- Plain side panel of a small sumo robot's body, a twelve-sided cone that slides under opponents. 100 a year.
- Datum: the robot's upright axis and the floor. The panel slopes at 36°. Its outer face runs from 110 mm to 42 mm from the axis, and the rim's underside is level, 1 mm above the floor, as drawn. In use the robot tips half a degree forward, and the rim clears the floor by 0.1 mm in front, 0.8 mm at the sides and 1.6 mm behind.
- Both neighbours are panels of the same slope, turned 30° about the axis, and are cemented along the full edge.
- The upper end is cemented to a disc whose seat is square to the slope and 3 mm deep.
- Glide tape 3 mm wide sticks under the rim, centred 108 mm from the axis.
- A thin blade must find no step above 0.2 mm at the rim's edge.
- Load: a 500 g opponent on the slope, 5 N, plus knocks.
- Mass: 11 g at most.

Knocks and a thin edge rule out a brittle plastic, so I take polycarbonate sheet, which also cements well. At 2.4 mm the panel weighs about 10 g; 3 mm would break the 11 g limit. Treated as a strip 84 mm long and 40 mm wide, loaded in the middle, it sees 5 × 84 / 4 = 105 N mm, or about 2.7 MPa, which is little.

The panel is routed flat. It is 59 mm wide at the foot and 22.5 mm at the top. Both long edges are mitred in planes through the robot's axis, so neighbours meet over the whole thickness. The upper end stays square to the sheet and fits the disc's 3 mm seat.

At the foot, the underside is bevelled parallel to the floor. That gives a flat 3.9 mm wide, enough for the 3 mm tape, and runs out to a land of only 0.1 mm at the edge, half the step that the brief allows. In front, the top of that edge is 0.1 + 0.1 × cos 36° = 0.18 mm above the floor, so a blade that slides on the floor finds less than 0.2 mm there too. At the sides and behind, it can pass under the rim.

The part in CadQuery (millimetres):

```python
"""Facet. Outer face on z = 0, y up the slope from the rim."""

import math
import cadquery as cq

SIDES = (-1, 1)  # left, right
SHEET = 2.4  # polycarbonate sheet
FACETS = 12
FACET_PITCH = 360 / FACETS
BASE_R = 110  # centre to the middle of a facet's lower edge
TOP_R = 42  # the same at its upper edge; also the radius of the top disc
SLOPE = 36
SIN, COS, TAN = (f(math.radians(SLOPE)) for f in (math.sin, math.cos, math.tan))
LIP = 0.1  # the rim is a wedge, with only this land at its edge
MITRE = math.tan(math.radians(FACET_PITCH / 2))  # half a facet's width for each mm from the centre
FACET_L = (BASE_R - TOP_R) / COS
RIM_BEVEL = (SHEET - LIP) / TAN  # the underside of the rim lies parallel to the floor

facet = (
    cq.Workplane("YZ")
    .polyline([(0, 0), (FACET_L, 0), (FACET_L, SHEET), (RIM_BEVEL, SHEET), (0, LIP)])
    .close()
    .extrude(BASE_R * MITRE + 1, both=True)
)
for s in SIDES:  # the mitres lie in planes through the robot's upright axis
    mitre = cq.Plane(origin=(s * BASE_R * MITRE, 0, 0), normal=(s, MITRE * COS, MITRE * SIN))
    facet = facet.cut(cq.Workplane(mitre).rect(3 * FACET_L, 3 * FACET_L).extrude(BASE_R))

result = facet
```
